Please design the wheel-side half of a small gearmotor's housing, 12,000 a year. Datum: the output axis at the joint plane; x runs to the motor, z to the wheel.

- Output journal: 7 mm, at x = 0, radial load 14 N with the wheel held; its shoulder is at z = 10.1.
- Gear pin: 2 x 20 mm, centred on the joint, at x = 12.
- Gears: radius 9.4 round x = 0 and 8.5 round x = 12, up to z = 8.1.
- Motor: 20 mm round, 15 over its flats, front face at x = 27, with a 6 mm boss.
- Two M3 bolts at x = 20.6, y = ±8.75, clamp a flat tab at z = 9.4, from x = 15.6 to 25.6.
- The other half has 1.7 mm holes at (-8.7, ±8.7). Its 1.7 mm tapping screws reach z = 7 at (24, ±6.1).
- A strap at z = 8.7 has a window 4.2 wide from x = 31.2 to 34.8 and pulls away from the gears with 3 N.
- A plate lies at y = 11.5 on one side of the car and at y = -11.5 on the other.

Indoors, greased.

Bearing, pin seat, motor bed and screw holes must all agree in position, and at 12,000 a year one ABS injection moulding can hold them together. The walls are 1.2 mm, with 0.6 degrees of draft in the gear room.

The journal runs directly in a 7.2 mm bore. A collar carries the bore out to z = 9.9, which leaves 1.4 mm of full bearing behind the lead-in: 14 / (7 x 1.4) = 1.4 MPa. The pin sits in a blind hole that ends at z = 10.15, so it has 0.15 mm of play at this end. The pip round that hole stands proud of the case but ends 1.4 mm before the tab.

Two tapered dowels enter the other half's holes. The screws cut into 1.35 mm pilots, 5.5 mm deep, and their tips end in wider recesses cored from outside. The motor lies in a half bed, 15.2 mm over the flats. On its back a hook, upright toward the gears and sloped toward the motor's end, lets the strap slide on and then holds it.

The part in CadQuery (millimetres):

```python
"""Outer case."""

import math

import cadquery as cq

DRAFT = 1
FINE_DRAFT = 0.6
TAP_PILOT = 1.35
TAP_SINK = 3.5
CASE_NOSE, CASE_BACK, CASE_H, CASE_HALF, CASE_WALL, CASE_CORNER = -11.5, 27, 23, 9.4, 1.2, 4.5
CRADLE_END, CRADLE_HALF, EYE_X, EYE_W, EYE_D = 38, 8.7, -14, 5, 2.5
MOUNT_X, MOUNT_PITCH, MOUNT_D = 20.6, 17.5, 3.1
CASE_SCREW_X = 24
CASE_SCREW_Y = 6.1
CASE_PILOT = 5.5
DOWEL_AT, DOWEL_D, DOWEL_L = 8.7, 1.6, 2.5
HOOK_X, HOOK_L, HOOK_W, HOOK_H = 31.2, 3, 4, 0.8
MOTOR_D = 20
MOTOR_FLATS = 15
MOTOR_CAN = 20
JOURNAL_D = 7
PIN_D = 2
PIN_L = 20
RUN = 0.2
LEAD_IN = 0.3
MODULE = 0.5
Z_PINION = 12
Z_WHEEL = 36
PIN_X = MODULE * (Z_PINION + Z_WHEEL) / 2
GEAR_HUB_R = 2.2
END_PLAY = 0.15
SIDES = (-1, 1)


def block(x0, x1, width, height, taper, corner=0):
    """A drafted block on z = 0, with its two corners at x0 rounded if asked."""
    sketch = cq.Sketch().rect(x1 - x0, width)
    if corner:
        sketch = sketch.vertices("<X").fillet(corner)
    return cq.Workplane(origin=((x0 + x1) / 2, 0, 0)).placeSketch(sketch).extrude(height, taper=taper)


def bore(diameter, mouth, end):
    """A bore along z, with a lead-in at its mouth."""
    r = diameter / 2
    return (
        cq.Workplane("XZ")
        .polyline([(0, mouth), (r + LEAD_IN, mouth), (r, mouth + LEAD_IN), (r, end), (0, end)])
        .close()
        .revolve(360, (0, 0, 0), (0, 1, 0))
    )


def cones(points, r1, r2, z, height):
    """Equal cones standing at z on each of the points."""
    cone = cq.Solid.makeCone(r1, r2, height, cq.Vector(0, 0, z))
    return cq.Workplane().pushPoints(points).eachpoint(lambda loc: cone.moved(loc))


def inset_outline(points, inset):
    """A counterclockwise polygon of (x, y, corner radius), drawn in by inset."""
    flat = [cq.Vector(x, y, 0) for x, y, _ in points]
    corners = []
    for i, (_, _, radius) in enumerate(points):
        before = (flat[i] - flat[i - 1]).normalized()
        after = (flat[(i + 1) % len(flat)] - flat[i]).normalized()
        shift = cq.Vector(0, 0, 1).cross(before + after) * (inset / (1 + before.dot(after)))
        # Inner corners grow as the outline shrinks
        corners.append((flat[i] + shift, radius - math.copysign(inset, before.cross(after).z)))
    face = cq.Face.makeFromWires(cq.Wire.makePolygon([p for p, _ in corners], close=True))
    for p, radius in corners:
        nearest = min(face.Vertices(), key=lambda v: (v.Center() - p).Length)
        face = face.fillet2D(radius, [nearest])
    return face.outerWire()


CASE_SCREWS = [(CASE_SCREW_X, side * CASE_SCREW_Y) for side in SIDES]
DOWELS = [(-DOWEL_AT, side * DOWEL_AT) for side in SIDES]
MOUNTS = [(MOUNT_X, side * MOUNT_PITCH / 2) for side in SIDES]

# The split is at z = 0
room, roof = CASE_H / 2 - CASE_WALL, CASE_HALF - CASE_WALL
nose, throat = CASE_NOSE + CASE_WALL, 3.4
wall = [(nose, 5, 1), (-5, room, 1), (MOUNT_X - 2.8, room, 0.6), (MOUNT_X - 2.6, 7.3, 1), (MOUNT_X + 0.5, throat, 1), (CASE_BACK - 1.6, throat, 0.6)]

case = block(CASE_NOSE, CASE_BACK, CASE_H, CASE_HALF, FINE_DRAFT, CASE_CORNER)

# Cradle for the motor, with the hook that takes the strap
cradle = (
    cq.Workplane("YZ", origin=(CASE_BACK - 1, 0, 0))
    .circle((CASE_H - 0.2) / 2)
    .extrude(CRADLE_END - CASE_BACK + 1)
    .intersect(block(CASE_BACK - 2, CRADLE_END, 2 * CASE_H, CRADLE_HALF, DRAFT))
)
# The bed of the size 130 motor, 20 across and 15 over its flats, in one half
motor_room = (
    cq.Workplane("YZ", origin=(CASE_BACK - 1, 0, 0))
    .circle((MOTOR_D + RUN) / 2)
    .extrude(CRADLE_END - CASE_BACK + 1.2)
    .intersect(block(CASE_BACK - 0.08, CASE_BACK + MOTOR_CAN, 2 * CASE_H, (MOTOR_FLATS + RUN) / 2, FINE_DRAFT))
)
hook = (
    cq.Workplane("XZ")
    .polyline([(HOOK_X, CRADLE_HALF), (HOOK_X + HOOK_L, CRADLE_HALF), (HOOK_X + 1, CRADLE_HALF + HOOK_H), (HOOK_X, CRADLE_HALF + HOOK_H)])
    .close()
    .extrude(HOOK_W / 2, both=True)
)
case = case.union(cradle).cut(motor_room).union(hook)

# Eye at the nose, collar round the shaft and the pip that holds the gear pin
case = (
    case.union(block(EYE_X - EYE_W / 2, nose, EYE_W, CASE_WALL, 0, 1))
    .union(cq.Workplane(origin=(0, 0, roof)).circle(JOURNAL_D / 2 + CASE_WALL).extrude(CASE_WALL + 0.5))
    .union(cq.Workplane(origin=(PIN_X, 0, roof)).circle(GEAR_HUB_R).extrude(PIN_L / 2 + END_PLAY + 1 - roof))
)

# Room for the gears, and the seat of the motor's front boss
room_points = [(x, -y, r) for x, y, r in wall] + wall[::-1]
pocket = cq.Solid.makeLoft(
    [
        inset_outline(room_points, 0),
        inset_outline(room_points, roof * math.tan(math.radians(FINE_DRAFT))).translate(cq.Vector(0, 0, roof)),
    ],
    True,
)
case = (
    case.cut(cq.Workplane(obj=pocket))
    .cut(cq.Workplane("YZ", origin=(CASE_BACK, 0, 0)).circle(3.05).extrude(2, both=True))
    .cut(bore(JOURNAL_D + RUN, roof, PIN_L))
    .cut(cq.Workplane(origin=(EYE_X, 0, 0)).circle(EYE_D / 2).extrude(CASE_WALL))
)

# Holes for the two M3 screws, with the corner behind each cored out
core_x0, core_x1, core_w = MOUNT_X + 2.5, CASE_BACK - CASE_WALL, 1.7
cores = (
    cq.Workplane()
    .pushPoints([((core_x0 + core_x1) / 2, side * (room - core_w / 2)) for side in SIDES])
    .rect(core_x1 - core_x0, core_w)
    .extrude(roof, taper=FINE_DRAFT)
)
case = case.cut(cones(MOUNTS, MOUNT_D / 2 + 0.1, MOUNT_D / 2, 0, CASE_HALF)).cut(cores)

case = (
    case.cut(bore(PIN_D + 0.04, roof, PIN_L / 2 + END_PLAY).translate((PIN_X, 0, 0)))
    .cut(cq.Workplane().pushPoints(CASE_SCREWS).circle(TAP_PILOT / 2).extrude(CASE_PILOT))
    .cut(cones(CASE_SCREWS, TAP_SINK / 2 - 0.05, TAP_SINK / 2 + 0.05, CASE_PILOT, CASE_HALF - CASE_PILOT))
    .union(cones(DOWELS, DOWEL_D / 2 - 0.1, DOWEL_D / 2, -DOWEL_L, DOWEL_L))
)

result = case
```
